- Joins three parts of a small gas valve: a moving armature, the flat spring below it, and a soft sealing pad that closes on a seat.
- Datum: the underside of the spring. The spring is 0.3 mm thick, with a 4.2 mm centre hole. Its arms start outside 8.4 mm diameter and must stay free.
- Above the spring is the armature: a flat 8 mm face with an M3 thread 7 mm deep, from which a 2.5 mm hole runs on through the armature's far end. The spring must be clamped between the two.
- The pad is 5.06 mm in diameter and 2 mm thick, with a 45° shoulder that starts 0.3 mm above its lower face, which is 4.2 mm across. That face must lie 4.5 mm below the datum, within a few hundredths, since this height sets the closing force.
- The pad closes with up to 3 N on a 1.7 mm rim and must never fall out.
- Oxygen and ozone; no glue.
- 1,000 a year.

Everything here is concentric, so it is one turned piece. 316L suits ozone and takes a staked edge.

The body is 8 mm in diameter, just inside the 8.4 mm where the spring's arms begin. Its shoulder clamps the spring's hub. A 4 mm pilot centres the hub but is only 0.25 mm high, less than the spring's 0.3 mm, so the armature bears on the spring and not on the pilot. Above it an M3 stem reaches 6 mm from the shoulder, with a 2.3 mm neck for thread run-out. Half a turn of this thread would shift the sealing face by 0.25 mm, so once the spring is clamped, the stem's tip is welded to the armature, down the 2.5 mm hole.

The pad's pocket is 5 mm in diameter, a 0.06 mm press. Its floor lies 2.5 mm below the shoulder, and the 2 mm pad brings the sealing face to 4.5 mm. That floor height is gauged to ±0.02 mm. The pocket is 1.7 mm deep, so the pad stands 0.3 mm proud and only the pad can reach the seat. The pocket's rim is staked inward over the pad's shoulder, which holds it without glue.

The part in CadQuery (millimetres):

```python
"""Plug. The rim of its pocket is staked over the pad's shoulder."""

import cadquery as cq

EDGE = 0.3
PAD_D = 5
PAD_POCKET = 1.7
STAKE = 0.4
PLUG_D, PLUG_H, PILOT_D, STEM_L, STEM_RELIEF = 8, 4.2, 4, 6, (2.3, 1.1)
FOIL = 0.3
SEAM = 0.05

staked = True

pilot = FOIL - SEAM
mouth_d = PAD_D - 2 * STAKE if staked else PAD_D

pocket = (
    cq.Workplane("XZ")
    .moveTo(0, -PLUG_H)
    .lineTo(mouth_d / 2, -PLUG_H)
    .lineTo(PAD_D / 2, STAKE - PLUG_H)
    .lineTo(PAD_D / 2, PAD_POCKET - PLUG_H)
    .lineTo(0, PAD_POCKET - PLUG_H)
    .close()
    .revolve(360, (0, 0, 0), (0, 1, 0))
)

result = (
    cq.Workplane("XY", origin=(0, 0, -PLUG_H))
    .circle(PLUG_D / 2)
    .extrude(PLUG_H)
    .faces(">Z").workplane()
    .circle(PILOT_D / 2)
    .extrude(pilot)
    .faces(">Z").workplane()
    .circle(STEM_RELIEF[0] / 2)
    .extrude(STEM_RELIEF[1])
    .faces(">Z").workplane()
    .circle(3 / 2)
    .extrude(STEM_L - pilot - STEM_RELIEF[1])
    .faces("<Z or >Z").edges()
    .chamfer(EDGE)
    .cut(pocket)
)
```
